- The cylinder of a hydraulic lift jack, and the tie between its base and its top collar. Heights are from the cylinder floor.
- Base: M33 x 1.5 thread from 10.5 to 24 mm; below it a 31 mm bore with an O-ring at 4 to 6 mm.
- Collar: M33 x 1.5 thread from 318 to 329.5 mm, then a 31 mm bore whose floor is at 337.5 mm. The collar must seat on the outer tube, not on this one.
- Piston: seal for a 25.4 mm bore, 3.2 mm groove, lower edge at 15.5 mm when down. It enters from above.
- Stroke 280 mm, where surplus oil must spill; hard stop at 283 mm.
- The room over the piston breathes into the reservoir outside, which has a 47.5 mm bore.
- Holds 99 bar; collar tension 12 kN.
- 4,000 a year.

Cylinder tube of 33 x 25.4 mm is sold with a finished bore, so only ends, flats and holes remain to be machined. Both ends get a plain nose beyond an M33 x 1.5 thread. At 336.5 mm the tube stops 1 mm short of the collar's floor, which leaves the clamping to the outer tube.

The top bore opens to 27 mm over 2.2 mm, a 20 degree lead-in for the piston seal.

A 1.3 mm spill hole starts at 295.5 mm, where the seal's groove arrives after 280 mm. A 2.5 mm drilling from outside keeps the small hole short. The 3 mm vent sits at 307 mm; even at the hard stop the seal's groove ends at 301.7 mm, below the vent.

Where both holes meet the bore, their edges are deburred and rounded to 0.2 mm. Sharp edges would cut the piston seal: it crosses both on its way in, and the spill hole under pressure at every full stroke. The rounding starts 0.2 mm below the spill hole, at 295.3 mm, which hardly shortens the stroke.

Apart from the short land at the spill hole, the spanner flats, 30 mm across, leave the thinnest wall under pressure, 2.3 mm. At 99 bar the hoop stress there is 9.9 x 12.7 / 2.3 = 55 MPa.

The part in CadQuery (millimetres):

```python
"""Pressure tube."""

from math import radians, tan
import cadquery as cq

STROKE = 280
LEAD_IN, EDGE = 0.5, 0.3
POINT = 1 / tan(radians(59))  # length of a 118 degree drill point for each mm of radius
TUBE_END = 304
BARREL_D = 33
BARREL_BORE = 25.4
NOSE_D, NOSE_L, TOP_NOSE_L, NOSE_PLAY = 31, 12, 8.5, 0.06
BARREL_LEAD_D, BARREL_LEAD = 27, 2.2  # the piston seal's lead-in of 20 degrees, to ISO 7425-1
SOCKET_FLOOR = 34
BARREL_AF, BARREL_FLAT_X, BARREL_FLAT_L = 30, 245, 14  # spanner flats
VENT_D, VENT_X = 3, 273  # the room over the piston breathes into the reservoir
BYPASS_D, BYPASS_BORE, BYPASS_LAND = 1.3, 2.5, 1.5  # the piston's seal uncovers it at full stroke
BORE_EDGE_R = 0.2  # both holes are deburred and rounded where they meet the bore, to spare the piston's seal
SPIGOT_L = 20
STOP_AT = 19.5
COLLAR_X = TUBE_END - SPIGOT_L
BARREL_L = SOCKET_FLOOR + COLLAR_X + STOP_AT - 1  # 1 mm short, so that the collar seats on the outer tube
PISTON_SEAL_AT = 15.5
BYPASS_X = STROKE - SOCKET_FLOOR + PISTON_SEAL_AT + BYPASS_D / 2


def drill(d, depth, x):
    """A drill with its point under its full depth, sunk into the pressure tube's outside between its flats; x counts from the base's front face, 34 mm over the cylinder floor, where z = 0."""
    return (
        cq.Workplane("XZ", origin=(BARREL_D / 2, 0, SOCKET_FLOOR + x))
        .polyline([(0, 0), (0, -d / 2), (-depth, -d / 2), (-depth - d / 2 * POINT, 0)])
        .close()
        .revolve(360, (0, 0, 0), (1, 0, 0))
    )


nose, wall = NOSE_D - NOSE_PLAY, (BARREL_D - BARREL_BORE) / 2
cone = (BARREL_D - nose) / 2

# (diameter, z) corners of the tube's section
corners = [
    (BARREL_BORE, EDGE), (BARREL_BORE + 2 * EDGE, 0),
    (nose - 2 * LEAD_IN, 0), (nose, LEAD_IN),
    (nose, NOSE_L), (BARREL_D, NOSE_L + cone),
    (BARREL_D, BARREL_L - TOP_NOSE_L - cone), (nose, BARREL_L - TOP_NOSE_L),
    (nose, BARREL_L - LEAD_IN), (nose - 2 * LEAD_IN, BARREL_L),
    (BARREL_LEAD_D, BARREL_L), (BARREL_BORE, BARREL_L - BARREL_LEAD),
]
tube = (
    cq.Workplane("XZ")
    .polyline([(-d / 2, z) for d, z in corners])  # the solid's seam lies opposite the holes, clear of their rounded edges
    .close()
    .revolve(360, (0, 0, 0), (0, 1, 0))
)

flats = (
    cq.Workplane("XY", origin=(0, 0, SOCKET_FLOOR + BARREL_FLAT_X))
    .pushPoints([(0, side * (BARREL_AF + wall) / 2) for side in (-1, 1)])
    .box(BARREL_D, wall, BARREL_FLAT_L)
)
tube = (
    tube.cut(flats)
    .cut(drill(VENT_D, wall + 1, VENT_X))
    .cut(drill(BYPASS_BORE, wall - BYPASS_LAND, BYPASS_X))
    .cut(drill(BYPASS_D, wall + 1, BYPASS_X))
)

result = (
    tube.edges()
    .filter(lambda e: e.geomType() == "BSPLINE" and e.Center().x < BARREL_BORE / 2 + EDGE)
    .fillet(BORE_EDGE_R)
)
```
